- Closes the hull of a 3 kg floating field robot, carries its roof, and comes off for battery access.
- Datum: centre of the hull's top rim; x across, y aft, z up.
- Hull outline at the rim: 220 x 374 mm, corners R12. Inside it a foam coaming stands 10 mm high, 204 x 358 mm outside, corners R18.
- Three roof channels, 14 mm wide, cross at y = -147, 0 and 147 with their undersides at z = 21. They are bonded in.
- Two roof tapes, 20 x 206 mm, stick on at y = ±171, z = 25.
- Four locking hangers are bonded to the underside at z = 13.5, over x = ±75.5 to ±95.5 and y = ±66 to ±94.
- Loads: the robot is lifted by this part (30 N). A gust puts 7.5 N on the roof, 383 mm from the centre.
- Rain and strong sun. 20 a year.

It has to be light, keep rain out and spread roof loads, and 20 a year pay for no mould. I mill it from a foam slab, from below and above, and seal it with epoxy. Strong sun chalks bare epoxy, so the outside, but for the grooves, then gets white water-based acrylic paint.

The underside is a cap over the coaming. Its hollow is 203.6 x 357.6 mm, so each side is 0.2 mm tight and the foam grips. The seam then lies below the coaming's top and drains outward, so it needs no gasket.

The plate over the hollow is 11.5 mm thick. Three grooves, 14.4 mm wide and 4.2 mm deep, leave 0.2 mm for glue around the channels and 7.3 mm of foam below. Each channel is held over the full 220 mm width, which spreads the gust's moment of 7.5 N x 273 mm at the lid's edge.

Two bays, 144 x 123 mm, thin the plate to 7.5 mm. They lie between the grooves and stop short of the hangers, which keep the full thickness. The top edge is rounded to 6 mm.

The part in CadQuery (millimetres):

```python
"""Lid."""

import cadquery as cq

SIDES = STARBOARD, PORT = -1, 1  # the face looks toward -y
HULL_W, HULL_L, HULL_R = 216, 370, 10
RIM_Z = 248
LID_TOP = 273
BAND_STEP = 2  # rim and lid stand this far proud of the hull below, on each side
BAND_W, BAND_L, BAND_R = HULL_W + 2 * BAND_STEP, HULL_L + 2 * BAND_STEP, HULL_R + BAND_STEP
LID_EDGE_R, SEAM_CHAMFER = 6, 1.5
WALL = 12
HOLD_R = 12
SKIN = 7.5  # foam left above the bays
HOLD_W = HULL_W - 2 * WALL
HOLD_L = HULL_L - 2 * WALL
GLUE_GAP = 0.2
COAMING_W = 6
LID_GRIP = 0.2  # the lid's skirt is this much too small a side
LID_HOLLOW = HOLD_W + 2 * (COAMING_W - LID_GRIP), HOLD_L + 2 * (COAMING_W - LID_GRIP)
LID_HOLLOW_R = HOLD_R + COAMING_W - LID_GRIP
LID_T, LID_BAY = 11.5, (144, 123)
STRIP_T = 3
HINGE_YS = (-147, 0, 147)
REST_W = 14
REST_H = 7
GROOVE_W, GROOVE_DEPTH = REST_W + 2 * GLUE_GAP, REST_H - STRIP_T + GLUE_GAP
BAY_Y = HINGE_YS[-1] / 2

height = LID_TOP - RIM_Z
lid = (
    cq.Workplane("XY")
    .rect(BAND_W, BAND_L)
    .extrude(height)
    .edges("|Z")
    .fillet(BAND_R)
    .faces(">Z")
    .edges()
    .fillet(LID_EDGE_R)
    .faces("<Z")
    .edges()
    .chamfer(SEAM_CHAMFER)
)
hollow = (
    cq.Workplane("XY")
    .rect(*LID_HOLLOW)
    .extrude(height - LID_T)
    .edges("|Z")
    .fillet(LID_HOLLOW_R)
)
bays = (
    cq.Workplane("XY")
    .pushPoints([(0, e * BAY_Y) for e in SIDES])
    .rect(*LID_BAY)
    .extrude(height - SKIN)
    .edges("|Z")
    .fillet(HOLD_R)
)
grooves = (
    cq.Workplane("XY", origin=(0, 0, height))
    .pushPoints([(0, y) for y in HINGE_YS])
    .rect(BAND_W, GROOVE_W)
    .extrude(-GROOVE_DEPTH)
)

result = lid.cut(hollow).cut(bays).cut(grooves)
```
